At the top of each track on a stair climber the toothed belt turns back over a free-running wheel. 600 of these wheels are needed a year.

Datum: the belt's middle, on the axle's centre line.

- Belt: 50 mm wide. On the bend its tooth tips run at 44.25 mm radius.
- A guide rib runs down the belt's middle: 8 mm wide at its root (46.75 mm radius), 5 mm high, with flanks at 20 degrees. It must be guided with 0.4 mm of play.
- Axle: fixed, carrying two ball bearings 15 × 32 × 9 mm, each from 17 to 26 mm off the middle.
- A tensioning fork straddles the wheel, with 57 mm between its legs.
- Load 1.4 kN from belt tension, at about 20 rpm. Side pushes come when the truck turns on a landing.
- Grit and water. The whole truck is short of weight to spare.

The belt only bends here and passes on no torque, so the wheel needs no teeth. A plain drum of 88.4 mm carries the tooth tips, and turning does nearly all the work.

Rims 95 mm across and 2 mm thick leave 51 mm for the 50 mm belt. A tapered groove down the middle takes the guide rib and most of the side push. At 55 mm overall the drum runs 1 mm clear of each fork leg.

Each end has a seat 10.5 mm deep and 31.98 mm wide, a light press fit for the bearing. Its floor is 17 mm from the middle, and the bore between the seats is 27 mm.

Solid 6061-T6 would be heavier than it need be. Eight 20 mm holes on a 58 mm circle take out 8 × 314 × 55 mm³, or 0.37 kg. They leave 3 mm of metal round the bearings and 2.3 mm under the groove.

CAD program (OpenSCAD, mm):

```openscad
// Idler.

$fn = 192;
eps = 0.5;

LEAD_IN = 0.5;
PRESS = 0.02;
BELT_PITCH = 10;
PULLEY_N = 30;
BELT_LAND = 1;
BELT_RIB = [8, 5];  // a K8 guide rib down the belt's middle runs in a groove of the idler
RIB_FLANK = 20;
RIB_PLAY = 0.4;
PITCH_R = PULLEY_N * BELT_PITCH / (2 * PI);
SMALL_BEARING = [15, 32, 9, 20.4];
DRUM_D = 88.4;
DRUM_WIDE = 55;
DRUM_RIM = 2;
DRUM_RIM_D = 95;
DRUM_BORE = 27;
DRUM_SEAT = 10.5;
DRUM_PCD = 58;
LIGHTEN_D = 20;

// A profile given for +z, and its mirror image.
function both_ends(half) =
    concat(half, [for (i = [len(half) - 1 : -1 : 0]) [half[i][0], -half[i][1]]]);

// Half the groove's width at radius r.
function rib_half(r) =
    BELT_RIB[0] / 2 + RIB_PLAY - (PITCH_R - BELT_LAND - r) * tan(RIB_FLANK);

// The groove's profile in a wheel of diameter d, for the belt's rib.
function rib_groove(d) =
    let (top = d / 2 + LEAD_IN, floor_r = PITCH_R - BELT_LAND - BELT_RIB[1] - RIB_PLAY)
    both_ends([for (r = [top, floor_r]) [2 * r, rib_half(r)]]);

// The solid of revolution through (diameter, z) points.
module turned(profile) {
    rotate_extrude()
        polygon([for (p = profile) [p[0] / 2, p[1]]]);
}

DRUM_GROOVE = rib_groove(DRUM_D);

DRUM_END = DRUM_WIDE / 2;
DRUM_FLOOR = DRUM_WIDE / 2 - DRUM_SEAT;
DRUM_PROFILE = both_ends([
    [DRUM_D, DRUM_END - DRUM_RIM],
    [DRUM_RIM_D, DRUM_END - DRUM_RIM],
    [DRUM_RIM_D, DRUM_END - LEAD_IN],
    [DRUM_RIM_D - 1, DRUM_END],
    [SMALL_BEARING[1] + 1, DRUM_END],
    [SMALL_BEARING[1] - PRESS, DRUM_END - LEAD_IN],
    [SMALL_BEARING[1] - PRESS, DRUM_FLOOR],
    [DRUM_BORE, DRUM_FLOOR]
]);

module drum_holes() {
    for (a = [0 : 45 : 315])
        rotate([0, 0, a])
            translate([DRUM_PCD / 2, 0, 0])
                cylinder(d = LIGHTEN_D, h = DRUM_WIDE + 2 * eps, center = true);
}

difference() {
    turned(DRUM_PROFILE);
    turned(DRUM_GROOVE);
    drum_holes();
}
```
